A water channel in a robot's mop plate is open at the top and needs a lid. Sizes are from the robot's centre, heights from the floor.
- The channel is 5 mm wide, with a flat land of 2 mm on each side, at 8.8 high. It runs 98 behind, from 106.5 left to 106.5 right. A branch at 76 left leads back to 133.5 behind.
- The chassis lies above it at 10.
- A pump nozzle of 3 mm diameter comes down through the lid, 76 left and 131 behind. It must seal there, and slip out whenever the owner takes off the plate.
- Low water pressure in bursts; tap water, with some cleaner.
- 100,000 a year.

One flat piece of rubber does two jobs here: it closes the channel and seals the nozzle. The hole is 2.6 mm for a 3 mm nozzle, so the rubber stretches by 15 % and grips it. No separate seal ring is needed, and the nozzle still slides out when the plate is pulled off.

EPDM stays elastic in water and mild cleaner. At 1 mm thick it ends at 9.8 mm height and leaves 0.2 mm to the chassis. The plate can therefore seat fully, and the chassis backs the rubber if a burst of pressure lifts it.

The outline follows the outer edge of the land, 9 mm wide overall, which gives 2 mm of glue on each side of the water. A shape this flat is cut from sheet on a steel-rule die, hole included. How often the hole can take the nozzle before it leaks is to be tested.

The part in build123d (millimetres):

```python
"""Channel cover. Its hole grips the pump's nozzle.

From the robot's centre, x runs to the left and y to the rear; z starts at the cover's underside, 8.8 above the floor."""

import math
from build123d import *

DRAFT = 1.0
NOZZLE = (76, 131)
CHANNEL_Y = 98
DRIP_PITCH = 52
CHANNEL_W = 5
DRIPS = [(k * DRIP_PITCH, CHANNEL_Y) for k in range(-2, 3)]


def discs(spots, d, bore=0):
    with BuildSketch() as s:
        with Locations(*spots):
            Circle(d / 2)
            if bore:
                Circle(bore / 2, mode=Mode.SUBTRACT)
    return s.sketch


def outline(points):
    """A polygon; a third number rounds that corner."""
    corners = [tuple(p[:2]) for p in points]
    turning = sum(a[0] * b[1] - a[1] * b[0] for a, b in zip(corners, corners[1:] + corners[:1]))
    with BuildSketch() as s:
        Polygon(*corners[:: 1 if turning > 0 else -1], align=None)
        for p in points:
            if len(p) > 2:
                fillet(s.vertices().sort_by_distance((p[0], p[1], 0))[0], p[2])
    return s.sketch


def pad(sketch, start, end, draft=DRAFT, on=Plane.XY, mode=Mode.ADD):
    """Extrudes from start to end, narrowing by the draft."""
    extrude(on.offset(start) * sketch, amount=abs(end - start), dir=on.z_dir * math.copysign(1, end - start), taper=draft, mode=mode)


def cut(sketch, start, end, on=Plane.XY):
    pad(sketch, start, end, 0, on, Mode.SUBTRACT)


def channel(more=0):
    half, end = CHANNEL_W / 2 + more, DRIPS[-1][0]
    return outline([(-end - half, CHANNEL_Y - half), (end + half, CHANNEL_Y - half), (end + half, CHANNEL_Y + half), (NOZZLE[0] + half, CHANNEL_Y + half),
                    (NOZZLE[0] + half, NOZZLE[1] + half), (NOZZLE[0] - half, NOZZLE[1] + half), (NOZZLE[0] - half, CHANNEL_Y + half), (-end - half, CHANNEL_Y + half)])


def blank(sketch, thickness, *holes):
    with BuildPart() as p:
        pad(sketch, 0, thickness, 0)
        for hole in holes:
            cut(hole, 0, thickness)
    return p.part


result = blank(channel(2), 1, discs([NOZZLE], 2.6))
```
